All of a robot arm's cables enter through one removable panel at the rear of its base. We need 1,200 a year. Positions are from the panel's centre, seen from outside, X right and Y up.

- **Base:** end face 124 mm wide, from Y = -78 to +70, with an opening 88 wide and 102 high. M4 threads at X = ±50, Y = -57, 0 and 57.
- **Main socket:** centre (0, -26), body 63 x 35 mm through the panel, M4 screws at X = ±41.5, Y = -10 and -42. Plugging pushes with up to 200 N.
- **Two M12 sockets:** M16 panel threads with lock nuts, at (-24, 32) and (4, 32).
- **Battery tray inside:** M3 screws at (±25, 11).
- **Earth screws:** M4 inside at (30, 26) and (38, 40); M5 outside at (-41, 36), with bare metal contact.
- Indoors, IP40. Sockets and tray are fitted before the panel goes on.

The panel is a flat plate, because everything it carries has its own flange. I cut it from 4 mm DC01. That thickness holds threads directly: five pitches for M5 and more for M4 and M3, so the main socket, the tray and the earth screws need no loose nuts.

The main socket's screws are at X = ±41.5, only 2.5 mm inside the edge of the base's opening. The 200 N of plugging therefore goes almost straight into the casting instead of bending the plate.

The outline is 128 high and 114 wide, which laps the opening by 13 mm all round and leaves 7 mm from screw centre to edge. The main window is 64 x 36, with 0.5 mm round the socket's body. The M12 holes are 16.2 mm. Laser cutting makes all openings in one pass. The plate is then tapped and painted, with every thread plugged and all three earth points masked.

The model, in CadQuery:

```python
"""Connector panel. Seen from outside, x points down and y to the right, so the brief's (X, Y) is (-Y, X) here; z = 0 lies on the base."""

import cadquery as cq

CLEARANCE = {2: 2.4, 2.5: 2.9, 3: 3.4, 4: 4.5, 5: 5.5, 6: 6.6, 8: 9, 10: 11}
PANEL, PANEL_HEIGHT, PANEL_THICKNESS = (128, 114), 78, 4
PANEL_SCREWS = [(u, v) for u in (-57, 0, 57) for v in (-50, 50)]
MAIN_SOCKET, MAIN_WINDOW, MAIN_SCREWS = 26, (36, 64), [(u, v) for u in (-16, 16) for v in (-41.5, 41.5)]  # bulkhead housing of size 10B
TOOL_SOCKETS, PANEL_EARTHS, OUTSIDE_EARTH = [(-32, -24), (-32, 4)], [(-26, 30), (-40, 38)], (-36, -41)  # the earth screws' tips stand clear of the main socket's flange
TRAY_HEIGHT = 74
TRAY_SCREWS = [(-25, 15), (25, 15)]


def rounded(width, length, corner):
    return (
        cq.Workplane("XY")
        .box(width, length, PANEL_THICKNESS, centered=(True, True, False))
        .edges("|Z")
        .fillet(corner)
    )


def panel_flat():
    return (
        rounded(*PANEL, 6)
        .cut(rounded(*MAIN_WINDOW, 3).translate((MAIN_SOCKET, 0, 0)))
        .faces(">Z")
        .workplane(origin=(0, 0, PANEL_THICKNESS))
        .pushPoints(PANEL_SCREWS)
        .hole(CLEARANCE[4])
        .pushPoints(TOOL_SOCKETS)
        .hole(2 * 8.1)  # M16 panel thread of an M12 socket
    )


piece = (
    panel_flat()
    # socket screws
    .pushPoints([(MAIN_SOCKET + u, v) for u, v in MAIN_SCREWS])
    .hole(4)
    # tray screws
    .pushPoints([(PANEL_HEIGHT - TRAY_HEIGHT - z, y) for y, z in TRAY_SCREWS])
    .hole(3)
    # earth screws
    .pushPoints(PANEL_EARTHS)
    .hole(4)
    # outside earth terminal
    .pushPoints([OUTSIDE_EARTH])
    .hole(5)
)

result = piece
```
